This body joins the rear cap of a cylinder to a swinging clevis in damp factory air at -40 to 90 °C; 50,000 are needed a year, at no more than 50 g each and with little machining. From the centre of the cap face, it takes a 30 mm spigot 4 mm high, and four M6 × 18 socket screws at ±16.25 mm both ways, with 10 mm heads, 11 to 15 mm of thread in the cap and 5.6 kN of preload each. The pin axis, parallel to a side of the screw square, lies 22 ±0.2 mm up and carries 900 N towards or away from the cap through two press-in polymer sleeves 12 mm long for a 12 H7 seat; the clevis needs a width of 25.4 to 25.8 mm from the top to 12 mm below the pin, with its floor 12 mm from it.

Low mass, high volume and little cutting point to pressure die casting in aluminium A380.

The eye's width sets the die. Two sides drafted 0.7° would vary by 0.53 mm, and only 0.4 is allowed. So a slide forms the right side square and cores the bore, and only the left side has draft: 25.48 mm at the crown, 25.75 at 12 mm below the pin.

The crown radius of 9.8 mm clears the clevis floor and leaves bands 3.8 mm thick over the seat. Two pockets from below keep the lug from casting as a solid lump.

Ears 5.5 mm thick give the screws 12.5 mm of thread. Scallops of 8 mm radius clear the heads, and their 2.5 mm floor fillets strengthen the ear feet, which are only about 1.9 mm thick beside the recess and need a load test.

The seating face, its edges, the 30 × 4.6 mm recess, the 12 H7 seat and the left lead-in are machined.

The model, in CadQuery:

```python
"""Body."""

import math
import cadquery as cq

PITCH = 32.5
HOLE_D = 6.6  # cored to size, narrowest under the screw head
HOLE_CHAMFER = 0.15
EAR_R = 6.1  # at the parting line
EAR_H = 5.5
DECK_H = 9
WAIST = 34  # front to back, between the ears
WAIST_R = 2
SCALLOP_R = 8  # room for a screw head
SCALLOP_FLOOR_R = 2.5
RECESS_D = 30  # H11, takes the spigot of the cylinder cap
RECESS_H = 4.6
RECESS_R = 0.5
EDGE_BREAK = 0.3  # on all edges of the seating face
AXIS_H = 22
EYE_W = 25.6  # at the pin; 26 -0.2/-0.6 from the crown to 12 under the pin
CROWN_R = 9.8
FLANK_ANGLE = 13
FOOT_R = 2  # flanks into the deck
SIDE_R = 1  # sides into the shoulders, below the room of the clevis
CHANNEL_W = 8.8  # at the pin
CHANNEL_R = 8
CHANNEL_ROOT_R = 1
SEAT_D = 12  # H7, takes the bushes
LEAD_D = 13.2  # mouth of the lead-in for the bushes
LEAD_ANGLE = 30
STOCK = 0.5  # on the seating face and in the recess, and on the diameter of the bore
DRAFT = 2
CHANNEL_DRAFT = 1.2
LEFT_DRAFT = 0.7  # the left side of the eye draws with the die; the right one is square to the pin
SHOULDER_FALL = 2  # lets the slide draw off the right shoulder; the left one matches it
BORE_DRAFT = 2
CORE_PRINT = 2  # the tip of the core pin rests in the die
CORE_DRAFT = 3
CORE_R = 1.5
EDGE_R = 0.5
MARK_D = 4.8  # ejector marks
MARK_H, FAINT_MARK_H = 0.15, 0.05
SHOULDER_MARK_X, BAND_MARK_X = -18, 8.5
POCKET_L, POCKET_W, POCKET_R = 18, 7, 2.5  # two pockets core out the lug
POCKET_TOP = 13.5
RIB_W = 3  # between the pockets, under the pin
BASE_W = PITCH + 2 * EAR_R
HEIGHT = AXIS_H + CROWN_R


def tan(degrees):
    return math.tan(math.radians(degrees))


def rounded_rect(length, width, radius):
    return cq.Sketch().rect(length, width).vertices().fillet(radius)


def base_outline():
    """The base at the parting line: straight sides, four ears and a waist."""
    return (
        cq.Sketch()
        .rect(BASE_W, PITCH)
        .rect(PITCH, WAIST)
        .rarray(PITCH, PITCH, 2, 2)
        .circle(EAR_R)
        .reset()
        .clean()
        .vertices(">Y or <Y")
        .fillet(WAIST_R)
    )


def lug(radius, length):
    """The lug seen along the pin: round crown, spreading flanks, and feet that blend into the deck."""
    flank = math.radians(FLANK_ANGLE)
    crown_y, crown_z = radius * math.cos(flank), AXIS_H + radius * math.sin(flank)
    foot = crown_y + (crown_z - DECK_H) * tan(FLANK_ANGLE)
    blend = FOOT_R * tan((90 - FLANK_ANGLE) / 2)
    blend_y, blend_z = foot - blend * math.sin(flank), DECK_H + blend * math.cos(flank)
    return (
        cq.Workplane("YZ", origin=(-length / 2, 0, 0))
        .moveTo(foot + FOOT_R, EAR_H)
        .lineTo(foot + FOOT_R, DECK_H)
        .lineTo(foot + blend, DECK_H)
        .tangentArcPoint((blend_y, blend_z), relative=False)
        .lineTo(crown_y, crown_z)
        .threePointArc((0, AXIS_H + radius), (-crown_y, crown_z))
        .lineTo(-blend_y, blend_z)
        .tangentArcPoint((-foot - blend, DECK_H), relative=False)
        .lineTo(-foot - FOOT_R, DECK_H)
        .lineTo(-foot - FOOT_R, EAR_H)
        .close()
        .extrude(length)
    )


def side_room(draft):
    """The room for one cheek of the clevis: side of the eye, blend, and a shoulder that falls outward."""
    foot = EYE_W / 2 + (AXIS_H - DECK_H) * tan(draft)
    profile = (
        cq.Sketch()
        .polygon([
            (foot, DECK_H),
            (foot + EYE_W, DECK_H - EYE_W * tan(SHOULDER_FALL)),
            (foot + EYE_W, 2 * AXIS_H),
            (EYE_W / 2 - AXIS_H * tan(draft), 2 * AXIS_H),
            (foot, DECK_H),
        ])
        .vertices(cq.selectors.NearestToPointSelector((foot, DECK_H, 0)))
        .fillet(SIDE_R)
    )
    return cq.Workplane("XZ", origin=(0, BASE_W, 0)).placeSketch(profile).extrude(2 * BASE_W)


def scallop():
    """The room for one screw head, open to the corner."""
    size = 3 * SCALLOP_R
    centre = PITCH / 2 - SCALLOP_R + size / 2
    return (
        cq.Workplane("XY", origin=(centre, centre, EAR_H))
        .placeSketch(rounded_rect(size, size, SCALLOP_R))
        .extrude(HEIGHT, taper=-DRAFT)
        .faces("<Z")
        .edges()
        .fillet(SCALLOP_FLOOR_R)
    )


def on_lead(r):
    """The point at radius r on the right lead-in of the bore."""
    return EYE_W / 2 + (r - LEAD_D / 2) / tan(LEAD_ANGLE), r


def turned(points):
    """A solid turned about the pin axis, from points (x, radius)."""
    return (
        cq.Workplane("XY", origin=(0, 0, AXIS_H))
        .polyline(points)
        .close()
        .revolve(360, (0, 0, 0), (1, 0, 0))
    )


def bore_core():
    """The slide's core pin: the right lead-in, and a tapered hole through the eye."""
    neck_x, neck_r = on_lead((SEAT_D - STOCK) / 2)
    root, tip = on_lead(LEAD_D / 2 + STOCK), -EYE_W / 2 - CORE_PRINT
    return turned([
        (tip, 0),
        (root[0], 0),
        root,
        (neck_x, neck_r),
        (tip, neck_r - (neck_x - tip) * tan(BORE_DRAFT)),
    ])


def underside_core():
    """The recess as cast, two pockets that core out the lug, and the pins for the screw holes"""
    floor, pin_l = RECESS_H - STOCK, STOCK + EAR_H - HOLE_CHAMFER
    recess = (
        cq.Workplane("XY", origin=(0, 0, -STOCK))
        .circle(RECESS_D / 2 - STOCK)
        .extrude(RECESS_H, taper=CORE_DRAFT)
        .faces(">Z")
        .edges()
        .fillet(CORE_R)
    )
    pocket = (
        cq.Workplane("XY", origin=(0, (POCKET_W + RIB_W) / 2, floor))
        .placeSketch(rounded_rect(POCKET_L, POCKET_W, POCKET_R))
        .extrude(POCKET_TOP - floor, taper=CORE_DRAFT)
        .faces(">Z")
        .edges()
        .fillet(CORE_R)
    )
    pins = (
        cq.Workplane("XY", origin=(0, 0, -STOCK))
        .rarray(PITCH, PITCH, 2, 2)
        .circle(HOLE_D / 2 + pin_l * tan(CORE_DRAFT))
        .extrude(pin_l, taper=CORE_DRAFT)
    )
    return recess.union(pocket).union(pocket.mirror("XZ")).union(pins)


def creases(part):
    """The edges above the parting line where two faces meet at an angle."""
    solid = part.val()

    def angle(edge):
        middle = edge.positionAt(0.5)
        normals = [face.normalAt(middle) for face in edge.ancestors(solid, "Face").Faces()]
        return math.degrees(normals[0].getAngle(normals[-1]))

    return part.edges().filter(lambda e: e.positionAt(0.5).z > 0 and angle(e) > 5)


def casting():
    """The body as it leaves the die."""
    # Base with four ears
    body = (
        cq.Workplane("XY", origin=(0, 0, -STOCK))
        .placeSketch(base_outline())
        .extrude(DECK_H + STOCK, taper=DRAFT)
    )

    # Lug: two bands and the channel between them
    spread = AXIS_H * tan(CHANNEL_DRAFT)
    channel = (
        cq.Workplane("XZ", origin=(0, BASE_W, 0))
        .polyline([
            (-CHANNEL_W / 2 + spread, 0),
            (CHANNEL_W / 2 - spread, 0),
            (CHANNEL_W / 2 + spread, 2 * AXIS_H),
            (-CHANNEL_W / 2 - spread, 2 * AXIS_H),
        ])
        .close()
        .extrude(2 * BASE_W)
    )
    body = body.union(lug(CROWN_R, PITCH).cut(channel).union(lug(CHANNEL_R, 2 * CHANNEL_W)))
    body = body.cut(side_room(0)).cut(side_room(LEFT_DRAFT).rotate((0, 0, 0), (0, 0, 1), 180))
    for top, radius in ((AXIS_H + CHANNEL_R, CHANNEL_ROOT_R), (HEIGHT, EDGE_R)):
        body = (
            body.edges()
            .filter(lambda e: abs(e.positionAt(0.5).z - top) < 0.01)
            .sort(lambda e: abs(e.positionAt(0.5).x))[:2]
            .fillet(radius)
        )

    # Scallops, then all edges rounded
    room = scallop()
    for angle in (0, 90, 180, 270):
        body = body.cut(room.rotate((0, 0, 0), (0, 0, 1), angle))
    body = creases(body).fillet(EDGE_R)

    # Ejector marks on the left shoulder and on both bands
    shoulder_h = DECK_H + (SHOULDER_MARK_X + EYE_W / 2) * tan(SHOULDER_FALL)
    body = body.cut(
        cq.Workplane("XY", origin=(SHOULDER_MARK_X, 0, shoulder_h)).cylinder(2 * MARK_H, MARK_D / 2)
    )
    for x, depth in ((-BAND_MARK_X, MARK_H), (BAND_MARK_X, FAINT_MARK_H)):
        crown = cq.Workplane("YZ", origin=(0, 0, AXIS_H)).cylinder(EYE_W, CROWN_R - depth)
        mark = cq.Workplane("XY", origin=(x, 0, HEIGHT)).cylinder(MARK_D, MARK_D / 2).cut(crown)
        body = body.cut(mark)

    # Cored bore, underside and screw holes
    cone = cq.Solid.makeCone(HOLE_D / 2, HOLE_D / 2 + HOLE_CHAMFER, HOLE_CHAMFER)
    hole_chamfers = (
        cq.Workplane("XY", origin=(0, 0, EAR_H - HOLE_CHAMFER))
        .rarray(PITCH, PITCH, 2, 2)
        .eachpoint(lambda loc: cone.moved(loc))
    )
    return body.cut(bore_core()).cut(underside_core()).cut(hole_chamfers)


# Seating face and centring recess
stock = cq.Workplane("XY").rect(2 * BASE_W, 2 * BASE_W).extrude(-2 * STOCK)
recess = (
    cq.Workplane("XY")
    .cylinder(2 * RECESS_H, RECESS_D / 2)
    .faces(">Z")
    .edges()
    .fillet(RECESS_R)
)
body = casting().cut(stock).cut(recess).faces("<Z").edges().chamfer(EDGE_BREAK)

# Bush seat, and its lead-in on the left
seat = turned([
    (-BASE_W, 0),
    (-BASE_W, LEAD_D / 2),
    (-EYE_W / 2, LEAD_D / 2),
    (-EYE_W / 2 + (LEAD_D - SEAT_D) / 2 / tan(LEAD_ANGLE), SEAT_D / 2),
    (BASE_W, SEAT_D / 2),
    (BASE_W, 0),
])

result = body.cut(seat)
```
